- Job: one of four corner posts of the stand under a palletizing robot.
- Datum: top face of the foot plate, on the post's axis.
- Below: foot plate, 240 x 240 mm. Above: underside of the top plate at 856 mm; the plate ends 70 mm outside the post's axis.
- Two neighbouring faces each take two horizontal rails, 80 mm square, on the face's centre line at heights of 110 and 816 mm. They need flat metal over their full width.
- All joints are permanent and closed all round.
- Load: about 12 kN down. The robot's slewing drive adds 4.3 kN sideways at the top, along the post's diagonal, reversing with every swing.
- Dusty hall, hosed down.
- 1,600 a year.

The post needs flat faces for the rails and thick walls where they push. Square tube gives both with one saw cut at each end, so I take S235 tube, 856 mm long, which welds readily.

The outside is 120 mm. Its corners have a 20 mm radius, which leaves a flat of exactly 80 mm for the rail. Cold-formed tube of this wall can have corners of up to 30 mm, which would leave only 60 mm, so the order must ask for hot-finished tube with corners of 20 mm at most. The model has the 20 mm corners, and a note in the program asks for such tube.

Bending of the post as a whole is small. Over the 706 mm between rail centres, 4.3 kN gives about 1.5 kN m and some 15 MPa at the corner. The harder case is local: the rail is narrower than the post and bends its face at the weld with every swing. That is why the wall is 10 mm.

Welding shuts the tube at both ends, so a 6 mm hole 30 mm above the foot lets the hot air out. It lies below the lower rail, clear of its weld. Left open, it would let in water from the hose, which would stand up to 27 mm deep on the foot plate and rust the post from inside. So the hole is welded shut once the stand has cooled, before painting.

CAD program (CadQuery, mm):

```python
"""Leg."""

import cadquery as cq

PEDESTAL_HEIGHT = 900
LEG = 120
LEG_WALL = 10  # hot-finished tube, with corners of 20 mm at most
TOP_PLATE = 24
FOOT_PLATE = 20
LEG_LENGTH = PEDESTAL_HEIGHT - TOP_PLATE - FOOT_PLATE
VENT_D = 6  # welded shut once the stand has cooled, before painting


def slab(size, height, radius):
    """Extrudes a rectangle with round corners."""
    return cq.Workplane("XY").rect(*size).extrude(height).edges("|Z").fillet(radius)


def square_tube(side, wall, length):
    bore = slab((side - 2 * wall, side - 2 * wall), length, wall)
    return slab((side, side), length, 2 * wall).cut(bore)


vent = cq.Workplane("YZ", origin=(LEG / 2, 0, 30)).circle(VENT_D / 2).extrude(-LEG_WALL)
leg = square_tube(LEG, LEG_WALL, LEG_LENGTH).cut(vent)

result = leg
```
